A shoe that joins the foot of a pool robot's handle to a curved, notched guide. Datum: the centre of the foot's ball in the guide's centre line; y is the distance from the machine's middle plane, in mm.

- Guide: radius 230. From y 155.6 to 170 its slot is 16.1 to 16.4 high; the room behind is free for 3. Further out, notch teeth leave 16.5 between their tips.
- Handle pin: an 11 mm ball at y 173.5 on a 5.5 mm neck that leads outward and widens from y 186.5 to a 9.6 mm collar, the thickest part beyond the ball. It must swing round the cross axis and tilt by 13° each way.
- Load: 100 N upward at the ball; it must not pull out sideways.
- Catch: a 5 mm steel ball on a spring 4.8 across and 10 long when fitted. It presses upward at y 174, and its top rises to 9 above the centre line.
- It is put together before the guide is screwed on. Always wet, no grease; 50,000 a year.

The shoe follows the guide's arc and is moulded in acetal, which runs wet without grease.

A flange at the back, 20 mm high and 2.1 mm thick, overlaps the 16.1 mm slot by almost 2 mm on each edge, so the shoe can't be pulled out. The neck in front of it starts at 15.8 mm, for 0.3 mm of play.

The pin's ball goes in from the open back, into an 11.25 mm bore, and stops at a lip with a 9.8 mm hole, which the pin's 9.6 mm collar has to pass first. The lip is 2.3 mm thick. The 5.5 mm neck has room in that hole for more than the 13° of tilt.

The catch sits 10.2 mm beside the pin, in a blind bore of 5.25 mm that starts 6 mm under the centre line. With the ball at its highest, its centre is still 1.2 mm below the shoe's edge, so the bore keeps guiding it. A core pin from above forms this bore, and a pocket from behind thins the material round it.

The part in CadQuery (millimetres):

```python
"""Slider."""

import math
import cadquery as cq

DRAFT = 0.6
SLOT_R = 230
PIN_BALL_Y = 173.5
PIN_BALL_D = 11
GUIDE_BACK = 155.6
SLOT_H = 20.5
SLIDER_H, SLIDER_FACE, CATCH_ANGLE, CATCH_Y, CATCH_BALL, CATCH_FLOOR = 15.6, 178.4, 2.6, 174, 5, -6
SLIDER_BACK = GUIDE_BACK - 2.4
SLIDER_LIP = PIN_BALL_Y + 2.6


def side(y):
    """The sketch plane (x, z) at this distance right of the middle; it faces outward."""
    return cq.Workplane("XZ", origin=(0, -y, 0))


def prism(profile, y, depth):
    """A profile(y, inset) drawn out by depth; it narrows by the draft."""
    inset = depth * math.tan(math.radians(DRAFT))
    return cq.Solid.makeLoft([profile(y, 0).val(), profile(y + depth, inset).val()], True)


def post(at, way, d, length, draft):
    """A round boss, pin or core pin of diameter d at its root."""
    end = d / 2 - length * math.tan(math.radians(draft))
    return cq.Solid.makeCone(d / 2, end, length, cq.Vector(*at), cq.Vector(*way))


def polar(r, degrees, about=(0, 0)):
    return about[0] + r * math.cos(math.radians(degrees)), about[1] + r * math.sin(math.radians(degrees))


Y = (0, 1, 0)
Z = (0, 0, 1)


def slot_point(degrees, rise=0.0):
    """A point of the guide, this far along its arc from the middle and above its centre line."""
    return polar(SLOT_R + rise, 90 - degrees, (0, -SLOT_R))


def shoe(y, height):
    """The outline of the curved shoe."""
    r = height / 2
    return (
        side(y)
        .moveTo(*slot_point(0, -r))
        .threePointArc(slot_point(CATCH_ANGLE / 2, -r), slot_point(CATCH_ANGLE, -r))
        .threePointArc(polar(r, -CATCH_ANGLE, slot_point(CATCH_ANGLE)), slot_point(CATCH_ANGLE, r))
        .threePointArc(slot_point(CATCH_ANGLE / 2, r), slot_point(0, r))
        .threePointArc((-r, 0), slot_point(0, -r))
        .close()
    )


def pocket(y, inset):
    """The rounded outline of the pocket in the back, drawn in by inset."""
    corners = [cq.Vector(*c) for c in [(8, -5.2), (15, -3.8), (15, 3.3), (8, 5)]]
    points = []
    for k, p in enumerate(corners):
        back, on = (corners[k - 1] - p).normalized(), (corners[(k + 1) % len(corners)] - p).normalized()
        q = p + (back + on) * (inset / back.cross(on).Length)
        points.append((q.x, q.y))
    wire = side(y).polyline(points).close().val()
    for end, radius in (("<X", 1), (">X", 2)):
        wire = wire.fillet2D(radius - inset, cq.Workplane(obj=wire).vertices(end).vals())
    return cq.Workplane(obj=wire)


def make_slider():
    """Rides in the guide: it holds the handle pin's ball, and the catch beside it."""
    back, lip = SLIDER_BACK, SLIDER_LIP
    slider = shoe(back, SLOT_H - 0.5).extrude(2.1)
    slider = slider.union(
        prism(lambda y, inset: shoe(y, SLIDER_H + 0.2 - 2 * inset), back + 2.1, SLIDER_FACE - back - 2.1)
    )

    slider = slider.cut(post((0, -lip, 0), Y, PIN_BALL_D + 0.25, 25, -DRAFT))
    slider = slider.cut(side(lip).circle(9.8 / 2).extrude(5))

    slider = slider.cut(prism(pocket, back, CATCH_Y - 4.4 - back))

    x, z = slot_point(CATCH_ANGLE, CATCH_FLOOR)
    return slider.cut(post((x, -CATCH_Y, z), Z, CATCH_BALL + 0.25, 20, -DRAFT))


result = make_slider()
```
